- Fills the rear corner of a tracked robot's outer side frame and carries the outer end of the idler's sliding axle.
- Datum: y forward from the robot's middle, z up from the floor.
- The frame is 12 mm steel tube and bar. Its inner edges: top rail at z 205.5; rear post at y −388; a 45° slant from (−388, 152) to (−299, 63); bottom rail at z 63.
- A steel guide fork, 40 mm high, is welded to the inner face from y −353 to −278.5, centred at z 114. Its rear end laps over the slant, so that face must lie flush with the frame's.
- An M8 clamp screw with a 16 mm washer passes through at z 114. It must slide from y −330.5 to −304.5 as the track is tightened.
- Load: up to 700 N forward along y, on the fork, 12.5 mm in from that inner face.
- Mud and water.
- 60 a year.

The corner needs a flat web that the fork can be welded to, so this is one 5 mm S235 plate, laser-cut and welded into the frame along the post, slant and both rails.

Its rear edges follow the frame. The front edge stands at y −274, which leaves 4.5 mm beyond the end of the fork. Above z 166 nothing needs backing, so the plate steps back to y −322. The outer corner of that step is rounded by 36 mm and the inner one by 5 mm.

The clamp screw has 26 mm of travel. A slot 9 mm wide and 34 mm long gives exactly that to an 8 mm screw, and the washer still spans it.

Strength is no issue: 700 N over the 71 × 5 mm left at the slot is 2 MPa, and its 15 mm lever from the plate's middle adds at most 36 MPa. A 42 mm hole in the upper part saves weight and leaves at least 7 mm to the post.

The part in CadQuery (millimetres):

```python
"""Idler gusset, drawn flat: x is the brief's y (forward), y is its z (up), and z = 0 is the middle of the plate's thickness."""

import math
import cadquery as cq

LENGTH = 800
DECK = 219
FOLD_Z = 147
SLOPE = 45  # of the side frame's slant, in degrees
TUBE = 12
FENDER_T = 1.5
FRAME_TOP = DECK - FENDER_T - TUBE  # underside of the fender's frame
ROAD_Z, RAIL_H = 54, 18
RAIL_TOP = ROAD_Z + RAIL_H / 2
PLATE_T = 5  # gussets and forks
GUSSET_HEAD, GUSSET_FOOT, GUSSET_SHOULDER, GUSSET_R = 322, 274, 166, 36
PORT_Y, PORT_Z, PORT_D = 360, 171, 42  # lightening hole in the gussets
IDLER = (-334.5, 114)
TAKE_UP, SLACKEN = 12, 14  # travel of the idler; it takes up a track that is 21 mm or 1.2% long
CLAMP_AHEAD = 16  # the clamp screw stands ahead of the axle, clear of the sloping tube
CLEAR = {2.5: 2.9, 3: 3.4, 4: 4.5, 5: 5.5, 6: 6.6, 8: 9}


def slope_y(z):
    """How far from the robot's middle the outer edge of the frame's slant lies at this height."""
    return LENGTH / 2 - (FOLD_Z - z) / math.tan(math.radians(SLOPE))


# inner side of the frame's tube, at its fold and at the rail
knee = (LENGTH / 2 - TUBE, FOLD_Z + TUBE * math.tan(math.radians(SLOPE / 2)))
foot = slope_y(RAIL_TOP) - TUBE / math.sin(math.radians(SLOPE))

points = [
    (-knee[0], FRAME_TOP),
    (-knee[0], knee[1]),
    (-foot, RAIL_TOP),
    (-GUSSET_FOOT, RAIL_TOP),
    (-GUSSET_FOOT, GUSSET_SHOULDER),
    (-GUSSET_HEAD, GUSSET_SHOULDER),
    (-GUSSET_HEAD, FRAME_TOP),
]

gusset = (
    cq.Workplane("XY")
    .polyline(points)
    .close()
    .moveTo(-PORT_Y, PORT_Z)
    .circle(PORT_D / 2)
    .moveTo(IDLER[0] + CLAMP_AHEAD + (SLACKEN - TAKE_UP) / 2, IDLER[1])  # for the clamp screw
    .slot2D(TAKE_UP + SLACKEN + 8, CLEAR[8])
    .extrude(PLATE_T / 2, both=True)
)
gusset = gusset.edges("|Z").edges(cq.selectors.NearestToPointSelector((*points[4], 0))).fillet(GUSSET_R)
gusset = gusset.edges("|Z").edges(cq.selectors.NearestToPointSelector((*points[5], 0))).fillet(PLATE_T)

result = gusset
```
